The lift cylinder of a pallet truck pushes up only and comes down by gravity, at 34 to 40 mm/s, with oil at up to 120 bar below this part and air above it. The part slides in a honed 46 mm steel bore. It carries a U-cup seal for a groove 38 mm in diameter and 6.5 mm wide. Above it stands a 40 mm ram, with an M20 × 1.5 spigot 13 mm long below its flat shoulder. The part also ends the stroke: it lands on the cylinder's base below and on a ring of 40 to 45.4 mm diameter above. These two stops are 148 mm apart, and the travel must be 120 mm. The yearly number is 200.

Stops 148 mm apart and 120 mm of travel make the piston 28 mm long. It is turned from continuous cast iron bar, which slides well on a honed steel bore and is sound enough to hold oil.

The outside is 45.9 mm, so it runs with 0.05 mm each side. The seal's groove starts 5 mm from the oil side. That leaves a 16.5 mm land above it to guide the piston.

At 120 bar the oil pushes with 19.9 kN. The piston's flat top passes this straight to the ram's shoulder, at 21 MPa, so the thread only holds the two together. The thread is 14 mm deep for the 13 mm spigot, which lets the shoulder seat first. The hole is blind, with 5 mm of iron below its tip, so oil can't leak past the thread and needs no second seal.

The part in CadQuery (millimetres):

```python
"""Piston."""

import math
import cadquery as cq

LEAD_IN = 0.5

RAM_PLAY = 0.05
BARREL_BORE = 46
PISTON_L, PISTON_THREAD, SPIGOT_L = 28, (20, 1.5), 13
U_CUP = (38, 5, 6.5)

r, (cup, low, width), floor = (BARREL_BORE - 2 * RAM_PLAY) / 2, U_CUP, PISTON_L - SPIGOT_L - 1
thread, core = PISTON_THREAD[0] / 2, (PISTON_THREAD[0] - PISTON_THREAD[1]) / 2

piston = (
    cq.Workplane("XZ")
    .polyline([
        (0, 0), (r - 1, 0), (r, 1),
        (r, low), (cup / 2, low), (cup / 2, low + width), (r, low + width),
        (r, PISTON_L - LEAD_IN), (r - LEAD_IN, PISTON_L),
        (thread, PISTON_L), (thread, floor), (core, floor), (core, floor - 3),
        (0, floor - 3 - core * math.tan(math.radians(31))),
    ])
    .close()
    .revolve(360, (0, 0, 0), (0, 1, 0))
)

result = piston
```
